Two fence panels meet at a right angle, and their top rails need a diagonal to keep the corner square.

Each top rail carries a steel shoe with an upright flat face, 60 mm long and about 22 mm high. Extend the two faces until they meet: that corner is the datum. The diagonal lands on each face 651.6 mm from it, at 45°, and is joined to it permanently. Midway along each face, 1.5 mm above its mid-height, stands a welded M6 nut, 10 mm across flats and 5 mm high, and the screw's tip comes 8 mm out of the face. Both must have room.

A 300 N push on a panel's top puts about 424 N along the diagonal, in either direction. Dry hall, visible from outside. 100 a year.

The force is small, so the shoes decide the section. A 30 x 15 x 1.5 mm tube laid flat fits the 22 mm face with room for a weld above and below: centred on the nut, it leaves 2 mm above and 5 mm below. Its 12 mm inside height takes the M6 nut and the screw's tip, so the fixing disappears into the tube.

Between the faces it measures 651.6 x √2 = 921.5 mm on its centreline. At that length it would buckle at about 11 kN, against 424 N.

Both ends are sawn at 45°, sloping opposite ways, so each lies flat on its shoe. The cut end is 42 mm long on a 60 mm face, which leaves a ledge for the weld. The tube is S235, sawn to length without other work, and powder coated after welding. The welded shoes close its ends.

The part in CadQuery (millimetres):

```python
"""Rear brace, along x about its own middle, with z up; the corner where the shoes' faces meet lies at y = 460.8."""

import math
import cadquery as cq

POST_TUBE = (40, 40, 4, 5)
GUARD_TUBE = (25, 25, 3, 4)
BRACE_TUBE = (30, 15, 1.5, 2.5)
POST_Y = 990
POST_W = POST_TUBE[0]
GUARD = GUARD_TUBE[0]
GUARD_Y = POST_Y + (POST_W - GUARD) / 2
SADDLE_T = 3
SADDLE_PLAY = 0.4
REAR_BRACE_Y = 330
REAR_BRACE_RUN = GUARD_Y - GUARD / 2 - SADDLE_PLAY - SADDLE_T - REAR_BRACE_Y


def box_section(length, w, h, wall, r):
    outer = cq.Workplane("XY").box(length, w, h).edges("|X").fillet(r)
    bore = cq.Workplane("XY").box(length, w - 2 * wall, h - 2 * wall).edges("|X").fillet(r - wall)
    return outer.cut(bore)


run = REAR_BRACE_RUN
tube = BRACE_TUBE
w, h = tube[:2]

half = run / math.sqrt(2)

# Both ends are mitred at 45 degrees, with the long side at -y
mitred = (
    cq.Workplane("XY")
    .polyline([(-half - w, -w), (half + w, -w), (half - w, w), (-half + w, w)])
    .close()
    .extrude(h, both=True)
)

result = box_section(2 * (half + w), *tube).intersect(mitred)
```
